Closes a filler on a drone's spray tank by hand, and lets air in as the tank empties.

- Datum: the neck's axis, with heights from the neck's foot.
- Neck: 92 mm across, 30 mm high. The mouth is 86 mm on one filler and 70 mm on the other. Two opposite lugs, 14 mm wide, reach out to radius 49 mm. Half of each underside is flat at 13.55 mm; the other half, which the cap meets first, rises by 2.2 mm as a lead-in.
- Gasket: a foam ring, 92 x 65 mm and 6 mm thick. It needs 2 mm of squeeze, which pushes back with an estimated 200 N, and must stay in the cap when that is off.
- Vent: an 18 mm umbrella valve with a 3 mm stem, for a 2.5 mm wall. It must pass 14 L/min of air.
- A 2 mm cord ties the cap to its neighbour.
- Closes in a 25° turn, with wet gloves.
- Pesticide, fertiliser, sunlight.
- 60,000 a year.

Gloves and a quick turn call for a bayonet and a good grip. PP resists the chemicals and moulds cheaply; it must be a UV-stabilised grade, since plain PP turns brittle in sunlight.

Two ledges, 11 mm wide and 5 mm thick, turn in under the lugs. Each carries half the gasket's 200 N, which is about 2 MPa in shear and about 6 MPa in bending, as the load lies 2.9 mm from the root. Ledges 3 mm thick would bend at about 18 MPa, too much for PP under a lasting load. When shut, the ledges stand 4° past the lugs' middles in the closing direction, so that the lug's flat bears on the ledge's middle. In line with the lug, a ledge would meet the flat with only half its width, and that end would bear up to about twice as much. Windows in the roof above the ledges let the mould's steel form their upper faces, so the undercut needs no slide. The bore is 93 mm at the roof and 93.4 mm at the rim, and slots let the lugs in and sweep through the 25° turn.

Each ledge hangs from the roof on a strip 18 mm wide and about 2.1 mm thick, which the slots part from the bore's wall. The lug pulls 4 mm inside the strip's middle, so a free strip would bend at about 30 MPa, near PP's yield, and its foot would swing out about 3 mm, while the ledge reaches only 2.35 mm under the lug. Two ribs, about 1.5 mm thick, therefore tie each strip to the skirt from the roof down to the strip's foot, with their lower edges sloping up to the skirt's rim. Strip, ribs and skirt then bend as one section almost 10 mm deep, at about 4 MPa, and the foot swings out only about 0.1 mm.

The gasket is stretched over a beaded spigot inside the roof, so it stays when the cap comes off.

Outside, a skirt about 121 mm across and four ribs, 8 mm high, give the hand its hold. A 32 mm collar shields the vent. Beside the stem's hole are two 3 mm air holes; 14 L/min passes them at about 17 m/s, which costs well under 1 kPa. An eye at radius 66 mm takes the cord.

The part in build123d (millimetres):

```python
"""Tank cap. z = 0 is its lower rim, which lies 10.5 mm above the neck's foot when the cap is shut; the ledges reach 2 mm lower."""

from math import cos, radians, sin, tan
from build123d import *

FILLER_D = 92
FILLER_HOLE = 70
CAP_H = 26
LUG_W = 14
CAP_TWIST = 25
SHUT_OFF = 3
CUT, KEEP = Mode.SUBTRACT, Mode.INTERSECT


def polar(r, angle):
    return r * cos(radians(angle)), r * sin(radians(angle))


def rect(length, width, x=0, y=0):
    return [(x + a * length / 2, y + b * width / 2) for a, b in ((1, 1), (-1, 1), (-1, -1), (1, -1))]


def sketch(points, r=0):
    """A polygon with its corners rounded."""
    area = sum(a[0] * b[1] - a[1] * b[0] for a, b in zip(points, points[1:] + points[:1]))
    with BuildSketch() as s:
        Polygon(*(points if area > 0 else points[::-1]), align=None)
        if r:
            fillet(s.vertices(), r)
    return s.sketch.face()


def prism(outline, z, h, draft=0, r=0, mode=Mode.ADD, on=Plane.XY, at=(Location(),)):
    """Extrudes an outline from z by h (downward if negative), narrowing by the draft."""
    face = outline if isinstance(outline, Face) else sketch(outline, r)
    h = round(h, 4)
    solid = Solid.extrude_taper(face, (0, 0, abs(h)), draft) if draft else Solid.extrude(face, (0, 0, abs(h)))
    solid = solid.mirror(Plane.XY) if h < 0 else solid
    add([on.location * place * Pos(0, 0, z) * solid for place in at], mode=mode)


def post(d, z, h, draft=0, at=((0, 0),), mode=Mode.ADD, on=Plane.XY):
    """Round bosses or cored holes, d across at z, narrowing over h (downward if negative)."""
    planes = [Plane((x, y, z), x_dir=(1, 0, 0), z_dir=(0, 0, h)) for x, y in at]
    tip = d / 2 - abs(h) * tan(radians(draft))
    add([on.location * (Solid.make_cone(d / 2, tip, abs(h), p) if draft else Solid.make_cylinder(d / 2, abs(h), p)) for p in planes], mode=mode)


def turned(profile, mode=Mode.ADD, on=Plane.XY):
    """Revolves a profile of (radius, z)."""
    add(on.location * Solid.revolve(Plane.XZ * sketch(profile), 360, Axis.Z), mode=mode)


def turns(count, start=0):
    return [Rot(0, 0, start + 360 * k / count) for k in range(count)]


GASKET_RING = (FILLER_D, FILLER_HOLE - 5, 6)
CAP_BORE = FILLER_D + 0.7
CAP_EYE = polar(66, 11.25)
LEDGE_TURN = -4  # in the closing direction, to bring the ledges' middles under the flats of the lugs


def cap_windows():
    """Over the two bayonet ledges."""
    with BuildPart() as p:
        prism(rect(LUG_W - 0.4, 8, 0, CAP_BORE / 2 + 3), CAP_H, 3 - CAP_H, SHUT_OFF, at=turns(2, LEDGE_TURN))
        prism(rect(2 * LUG_W, CAP_BORE + 9.2), CAP_H, -CAP_H, 0.55, mode=KEEP, at=turns(1, LEDGE_TURN))
    return p.part


def ledge_ribs():
    """They tie the ledges' strips to the skirt, and slope up to its rim."""
    with BuildPart() as p:
        prism(rect(1.8, 7, 0, CAP_BORE / 2 + 9), CAP_H - 2.5, 0.5 - CAP_H, 0.55, at=[turn * Pos(x, 0) for turn in turns(2, LEDGE_TURN) for x in (-4.5, 4.5)])
        turned([(50, -3.3), (60, 3.5), (60, CAP_H), (50, CAP_H)], mode=KEEP)
    return p.part


r, hub, roof = CAP_BORE / 2, GASKET_RING[1] / 2 + 0.6, CAP_H - 2.5
with BuildPart() as p:
    turned([(0, CAP_H), (57, CAP_H), (60, CAP_H - 3), (60.6, 2), (58.2, 2), (57.6, CAP_H - 4), (56, CAP_H - 2.5), (r + 2.6, CAP_H - 2.5),
            (r + 2.3, 0), (r + 0.37, 0), (r + 0.15, CAP_H - 2.5), (0, CAP_H - 2.5)])
    turned([(hub - 1.5, roof), (hub + 0.3, roof), (hub, roof - 5.1), (hub + 0.18, roof - 5.8), (hub - 0.5, roof - 8),
            (hub - 1.4, roof - 8)])  # the gasket is stretched over this beaded spigot
    prism(rect(LUG_W + 0.2, 8, 0, r), 0, CAP_H - 2.5, 0.55, mode=CUT, at=[turn for k in range(3) for turn in turns(2, -k * CAP_TWIST / 2)])
    prism(rect(LUG_W + 4, 2.8, 0, r + 5.3), CAP_H - 2.5, 0.5 - CAP_H, 0.55, at=turns(2, LEDGE_TURN))  # strips that carry the ledges
    prism(rect(LUG_W - 3, 5, 0, r + 2.8), -2, 5, at=turns(2, LEDGE_TURN))
    add(ledge_ribs())
    add(cap_windows(), mode=CUT)
    prism(rect(6, 2.6, 62), 2, CAP_H - 6, 1, at=turns(16))
    prism(rect(40, 2.6, 35), CAP_H, 8, 2, at=turns(4, 45))
    post(13.4, 2, 2.4, 2, at=[CAP_EYE])  # for the cord between the caps
    post(3.4, 2, 2.4, at=[CAP_EYE], mode=CUT)
    post(32, CAP_H, 6, 3)
    post(28, CAP_H + 6, -6, 3, mode=CUT)
    post(3, CAP_H, -3, at=[(x, 0) for x in (-5.5, 0, 5.5)], mode=CUT)  # the umbrella valve's stem, and the air that it lets in

result = p.part
```
